Each forearm cover of a humanoid robot ends in a tongue on the inner side of the wrist. A dark panel is to fill the recess in that tongue.

Datum: the wrist's bending axis, with heights along the forearm toward the elbow.

- The cover is round and slightly conical. Its outer radius is about 45 at height −24, 48 at height 30 and 49 at its upper edge, height 59.6.
- The recess is 1.2 deep. Seen square on, it runs from −24.4 to 42.4 and widens evenly from about 25 to 39. Its corners are rounded by roughly 7 at the narrow end and 5 at the wide end.
- The same panel must fit left and right arms.
- The hand moves close by, so nothing may stand more than 1 mm above the cover.
- No visible fixings. Warehouse dust, 5 to 40 °C.
- 100 a year.

The recess lies on a cone, so I print the panel already curved, in PA12 powder, and paint it dark. A flat strip would have to be bent and would pull at its glue.

It is 1.7 mm thick. With 0.1 mm of glue under it in the 1.2 mm recess, it stands 0.6 mm proud. The edge reads as a clean step and stays within the 1 mm allowed.

The outline keeps 0.4 mm from the recess all round. That makes it 66 mm long, 24 wide at the hand's end and 38 at the other. Corner radii of 7 and 5 mm follow the recess.

Both halves of the panel mirror each other about its long middle line, so one shape goes on either arm. Glue holds it, and there are no holes.

CAD program (CadQuery, mm):

```python
"""Tongue panel."""

import cadquery as cq

FAR = 400  # reach of a cut that goes right through

WRIST_DROP = 60
SEAM = 0.8
REBATE, PROUD, BOND = 1.2, 0.6, 0.1  # an inset panel's seat, its rise over the shell, and its glue line
FOREARM_D = 98
TONGUE_PANEL = [(12, -24), (19, 42), (-19, 42), (-12, -24)]


def gauntlet(depth):
    top = WRIST_DROP - SEAM / 2
    profile = (
        cq.Sketch()
        .polygon([
            (0, top),
            (FOREARM_D / 2 - depth, top),
            (FOREARM_D / 2 - 1 - depth, 30),
            (44 - depth, -36),
            (0, -36),
            (0, top),
        ])
        .vertices(">>X[-2]")
        .fillet(120)
    )
    return cq.Workplane("XZ").placeSketch(profile).revolve(360, (0, 0, 0), (0, 1, 0))


tongue = (
    cq.Workplane("YZ")
    .polyline(TONGUE_PANEL)
    .close()
    .extrude(-FAR)
    .edges("|X and <Z")
    .fillet(7)
    .edges("|X and >Z")
    .fillet(5)
)

result = gauntlet(-PROUD).cut(gauntlet(REBATE - BOND)).intersect(tongue)
```
